- Turns a servo's horn and its position sensor. 200,000 a year.
- Datum: the output axis, z 0 on the frame's shoulder. All in mm.
- Below: a fixed boss, 5.4 across and 2.4 high. Through it comes the sensor's 3.0 shaft, with flats 1.8 apart from z 2.6 to 6.0. No play is allowed here, and no thrust on the sensor.
- Driver: 11-tooth pinion, module 0.6, shift +0.35, axis 11.4 away, z 0.7 to 5.5. The wheel above it comes within 3.96 of this axis, z 5.5 to 8.8.
- Above: a bushing, bore 6.08, z 9.7 to 12.3.
- Horn: 24-tooth spline, 5.8 across, z 13.2 to 16.2, with a 2.6 screw on the axis.
- Housing ribs, from radius 5.4 outward and above z 6.6, must stop it 97° each side of neutral.
- 0.35 N m peak; 35 N side pull at z 18.2.

I mould wheel, shaft, spline and stop as one acetal piece, so no joint between them can slip.

The wheel has 27 teeth, 4.4 mm wide. Its hub has a radius of 3.7 mm, just inside the neighbouring wheel. Above it are a 6.0 mm journal and the spline. At the spline's root, 5.3 mm across with the screw in it, 0.35 N m gives about 13 MPa of shear.

One lug, 3.4 mm wide, runs from the hub out to 6.9 mm and stands up to meet the ribs.

Underneath, a 5.48 mm bore turns on the fixed boss, and a foot 0.7 mm thick takes the thrust on the shoulder. The sensor's socket is loose on the flats except for four small ribs, each crushed by 0.04 mm, which remove the play. Above the ends of the flats there is 0.4 mm of room, so no thrust reaches the sensor.

CAD program (CadQuery, mm):

```python
"""Output gear."""

import math
import cadquery as cq

DRAFT = 0.6
ROOT_R = 0.3  # inside corners of the mouldings
LEAD_IN = 0.3
SEAT_PLAY = 0.12  # on each side of the sensor's shaft and its flats
JOURNAL_PLAY = 0.08
END_ROOM = 0.2  # beyond what must not bottom
CRUSH_RIB_R, CRUSH = 0.4, 0.04  # ribs that take the play out of a seat, and how far each is flattened
# each stage: module, pinion, wheel, shift, addendum, thinning, backlash, face
STAGE_1 = (0.3, 9, 51, 0.4, 1.0, 0.0, 0.15, 1.0)  # no finer than the finest hob
STAGE_2 = (0.3, 10, 50, 0.4, 1.0, 0.0, 0.15, 1.4)
STAGE_4 = (0.6, 11, 27, 0.35, 0.8, 0.15, 0.03, 4.4)
PRESSURE_ANGLE = 20
TIP_ROOM, ROOT_ROUND = 0.25, 0.55  # in modules
FACE_1, FACE_2, FACE_4 = (stage[-1] for stage in (STAGE_1, STAGE_2, STAGE_4))
DECK_TOP = 21.6
END_PLAY, WHEEL_GAP = 0.3, 0.4  # of each stack of gears, and between wheels that overlap
GEAR_1_Z = DECK_TOP + END_PLAY
GEAR_2_Z = GEAR_1_Z + FACE_1 + WHEEL_GAP
GEAR_3_Z = GEAR_2_Z + FACE_2 + WHEEL_GAP
FOOT_R, FOOT_H = 4.3, 0.7
OUTPUT_Z = GEAR_3_Z - FOOT_H  # on the shoulder of the deck's boss
STUB_D = 5.4
STUB_H = 2.4
HUB_R, HUB_TOP = 3.7, 33.8
RIM_R, DISH = 5.8, 1.4
LUG_W, LUG_R, LUG_TOP = 3.4, 6.9, 33.4
JOURNAL_D = 6.0
SPLINE_TEETH, SPLINE_D, SPLINE_ROOT, SPLINE_Z, SPLINE_H = 24, 5.8, 5.3, 37.6, 3.0
HORN_SCREW_PILOT = 2.1
HORN_SCREW_DEPTH = 7.7
POT_SHAFT_D, POT_FLATS, POT_SHAFT_TOP, POT_FLAT_L = 3.0, 1.8, 30.4, 3.4
POT_SHOULDER_ROOM = 0.4  # over the ends of the flats, so that the output gear's thrust goes to the deck's boss
POT_RIB_PITCH = 1.5  # two crush ribs on each flat of the gear's socket keep backlash out of the feedback


def polar(r, angle):
    return r * math.cos(angle), r * math.sin(angle)


def level(z):
    return cq.Workplane("XY", origin=(0, 0, z))


def teeth(z, module, count, shift, addendum, dedendum, thinning, first):
    """An involute spur gear's outline with fully rounded roots; one tooth points toward the angle first."""
    alpha = math.radians(PRESSURE_ANGLE)
    pitch_r = module * count / 2
    base_r, tip_r, root_r = pitch_r * math.cos(alpha), pitch_r + module * (addendum + shift), pitch_r - module * (dedendum - shift)
    at_base = (math.pi / 2 + 2 * shift * math.tan(alpha) - thinning) / count + math.tan(alpha) - alpha
    rolls = [math.sqrt(max(r * r / base_r**2 - 1, 0)) for r in (root_r + ROOT_ROUND * module, tip_r)]
    flank = [(base_r * math.hypot(1, t), at_base - t + math.atan(t)) for t in (rolls[0] + (rolls[1] - rolls[0]) * k for k in (0, 0.4, 0.7, 1))]
    step = 2 * math.pi / count
    outline = level(z).moveTo(*polar(flank[0][0], math.radians(first) - flank[0][1]))
    for k in range(count):
        mid = math.radians(first) + k * step
        rise, fall = [polar(r, mid - a) for r, a in flank], [polar(r, mid + a) for r, a in flank[::-1]]
        outline = (
            outline.spline(rise[1:], includeCurrent=True)
            .threePointArc(polar(tip_r, mid), fall[0])
            .spline(fall[1:], includeCurrent=True)
            .threePointArc(polar(root_r, mid + step / 2), polar(flank[0][0], mid + step - flank[0][1]))
        )
    return outline.close()


def wheel(z, stage, toward):
    """A stage's wheel, with a gap toward its pinion."""
    module, _, count, shift, addendum, thinning, backlash, _ = stage
    return teeth(z, module, count, -shift, 1, addendum + TIP_ROOM, backlash - thinning, toward + 180 / count)


def spline(z):
    """The output's serration."""
    step = 2 * math.pi / SPLINE_TEETH
    tooth = ((SPLINE_ROOT, -0.42), (SPLINE_D, -0.1), (SPLINE_D, 0.1), (SPLINE_ROOT, 0.42))
    return level(z).polyline([polar(d / 2, (k + part) * step) for k in range(SPLINE_TEETH) for d, part in tooth]).close()


top, hub, tip = FOOT_H + FACE_4, HUB_TOP - OUTPUT_Z, SPLINE_Z + SPLINE_H - OUTPUT_Z
floor = top - DISH

dish = cq.Workplane(
    obj=cq.Solid.makeCone(RIM_R - DISH * math.tan(math.radians(DRAFT)), RIM_R, DISH, cq.Vector(0, 0, floor))
).edges("<Z").fillet(ROOT_R)

gear = (
    level(0).circle(FOOT_R).extrude(FOOT_H)
    .union(wheel(FOOT_H, STAGE_4, 180).extrude(FACE_4))
    .cut(dish)
    .union(level(floor).circle(HUB_R).extrude(hub - floor, taper=DRAFT))
)
gear = gear.edges("%CIRCLE").filter(lambda e: abs(e.radius() - HUB_R) < 0.001).fillet(ROOT_R)

# stop lug, from the hub to the rim
gear = gear.union(level(floor).box(LUG_R, LUG_W, LUG_TOP - OUTPUT_Z - floor, centered=(False, True, False)))

# journal and spline
gear = gear.union(level(hub).circle(JOURNAL_D / 2).extrude(SPLINE_Z - HUB_TOP))
gear = gear.union(spline(SPLINE_Z - OUTPUT_Z).extrude(SPLINE_H))
gear = gear.cut(
    cq.Workplane("XZ")
    .polyline([
        (SPLINE_D / 2 - 2 * LEAD_IN, tip + LEAD_IN),
        (SPLINE_D / 2 + LEAD_IN, tip - 2 * LEAD_IN),
        (SPLINE_D / 2 + LEAD_IN, tip + LEAD_IN),
    ])
    .close()
    .revolve(360, (0, 0, 0), (0, 1, 0))
)

# lower bearing, potentiometer socket, pilot hole of the horn screw
socket_h = POT_SHAFT_TOP + 2 * END_ROOM - OUTPUT_Z
socket = (
    level(0).circle(POT_SHAFT_D / 2 + SEAT_PLAY).extrude(socket_h)
    .intersect(level(0).rect(2 * POT_SHAFT_D, POT_FLATS + 2 * SEAT_PLAY).extrude(socket_h))
    .cut(
        level(0)
        .rarray(POT_RIB_PITCH, POT_FLATS + 2 * (CRUSH_RIB_R - CRUSH), 2, 2)
        .circle(CRUSH_RIB_R)
        .extrude(socket_h)
    )
)
gear = (
    gear.cut(level(0).circle((STUB_D + JOURNAL_PLAY) / 2).extrude(STUB_H + END_ROOM))
    .cut(level(0).circle(POT_SHAFT_D / 2 + SEAT_PLAY).extrude(POT_SHAFT_TOP - POT_FLAT_L + POT_SHOULDER_ROOM - OUTPUT_Z))
    .cut(socket)
    .faces(">Z")
    .workplane(origin=(0, 0, tip))
    .cskHole(HORN_SCREW_PILOT, HORN_SCREW_PILOT + 2 * LEAD_IN, 90, HORN_SCREW_DEPTH)
)

result = gear
```
